- Two-arm lever that turns a small servo's output into the pull of a push rod. One is packed with each servo: 500,000 a year.
- Datum: top of the output spline, z up. The spline has 20 teeth, Ø3.7 over the tips and Ø3.3 at the roots, and is 3.4 mm long; the servo's tower begins at its foot.
- Held by a tapping screw, 1.4 x 5 mm, head Ø3.2 x 0.9. The hole for it in the spline is 4.6 mm deep.
- Lever and screw head may rise to z = 3.2.
- Push rods are 0.8 mm wire. One must attach 9.5 mm from the axis; users want other radii too.
- Loads: 0.2 kg at 9.5 mm lasting, 63 mN m at stall. It is pushed on by thumb, with 20 N at most.

A thumb has to seat the lever, so the splined socket is only 0.02 mm tight, with a wide mouth that centres it. Unfilled nylon gives enough for that, and a straight-pull mould forms the whole part.

The hub is Ø5.5 and 4.0 mm high. Its socket is 3.1 mm deep against a 3.4 mm spline, so the lever lands on the spline's end and stays 0.3 mm off the tower. The 0.9 mm web above leaves 4.1 mm of screw in the output, short of the hole's floor. With the head, everything ends at z = 1.8.

Each arm has four Ø1.0 holes, at 5.5, 7.5, 9.5 and 11.5 mm, for the 0.8 mm wire. The arms are 1.2 mm thick and taper outward. A stall with the rod in the last hole pulls with 5.5 N and bends the arm at the first hole with under 10 MPa, so the thin section is ample.

CAD program (CadQuery, mm):

```python
"""Horn, drawn upside down: z runs toward the servo. Origin: on the axis, in the flat outer face, which lies at the brief's z = 0.9."""

from math import cos, pi, sin
import cadquery as cq

DRAFT = 0.5
EDGE_R = 0.2
PRESS = 0.02
LEAD_IN = 0.1
HORN_LEAD_IN = 0.5
HORN_SCREW_D = 1.4
SPLINE_TEETH = 20
SPLINE_D = 3.7
SPLINE_ROOT_D = 3.3
HORN_L, HORN_T, HORN_TIP_W, HORN_TIP_R, HORN_HUB_D, HORN_H, HORN_WEB = 26.5, 1.2, 2.7, 0.9, 5.5, 4.0, 0.9
HORN_HOLE, HORN_HOLE_R = 1.0, (5.5, 7.5, 9.5, 11.5)  # for push rods


def polar(radius, angle):
    return radius * cos(angle), radius * sin(angle)


def spline_teeth(z, play=0.0):
    """Serrations with round crests and roots."""
    tip_r, root_r, pitch = (SPLINE_D + play) / 2, (SPLINE_ROOT_D + play) / 2, 2 * pi / SPLINE_TEETH
    mean_r = (tip_r + root_r) / 2
    outline = cq.Workplane("XY", origin=(0, 0, z)).moveTo(*polar(mean_r, -pitch / 4))
    for k in range(2 * SPLINE_TEETH):
        middle = k * pitch / 2
        outline = outline.threePointArc(polar(root_r if k % 2 else tip_r, middle), polar(mean_r, middle + pitch / 4))
    return outline.close()


x, y, waist = HORN_L / 2, HORN_TIP_W / 2, HORN_HUB_D / 2 + LEAD_IN
arms = (
    cq.Sketch()
    .polygon([(-x, -y), (0, -waist), (x, -y), (x, y), (0, waist), (-x, y), (-x, -y)])
    .vertices("<Y or >Y")
    .fillet(HORN_HUB_D)
    .reset()
    .vertices("<X or >X")
    .fillet(HORN_TIP_R)
    .reset()
)
hub = (
    cq.Workplane("XY")
    .circle(HORN_HUB_D / 2)
    .extrude(HORN_H, taper=DRAFT)
    .faces(">Z")
    .edges()
    .fillet(EDGE_R)
)
horn = cq.Workplane("XY").placeSketch(arms).extrude(HORN_T, taper=DRAFT).union(hub)

# socket for the 20T spline: a push fit, with a mouth that centres it
mouth_h = HORN_LEAD_IN + LEAD_IN + (SPLINE_D - SPLINE_ROOT_D) / 2
mouth = cq.Solid.makeCone(
    SPLINE_ROOT_D / 2 - LEAD_IN, SPLINE_D / 2 + HORN_LEAD_IN, mouth_h, pnt=cq.Vector(0, 0, HORN_H - mouth_h)
)
horn = horn.cut(spline_teeth(HORN_WEB, -PRESS).extrude(HORN_H - HORN_WEB)).cut(cq.Workplane(obj=mouth))

result = (
    horn.faces("<Z")
    .workplane(origin=(0, 0, 0))
    .hole(HORN_SCREW_D + 2 * LEAD_IN)
    .pushPoints([(side * r, 0) for r in HORN_HOLE_R for side in (-1, 1)])
    .hole(HORN_HOLE)
)
```
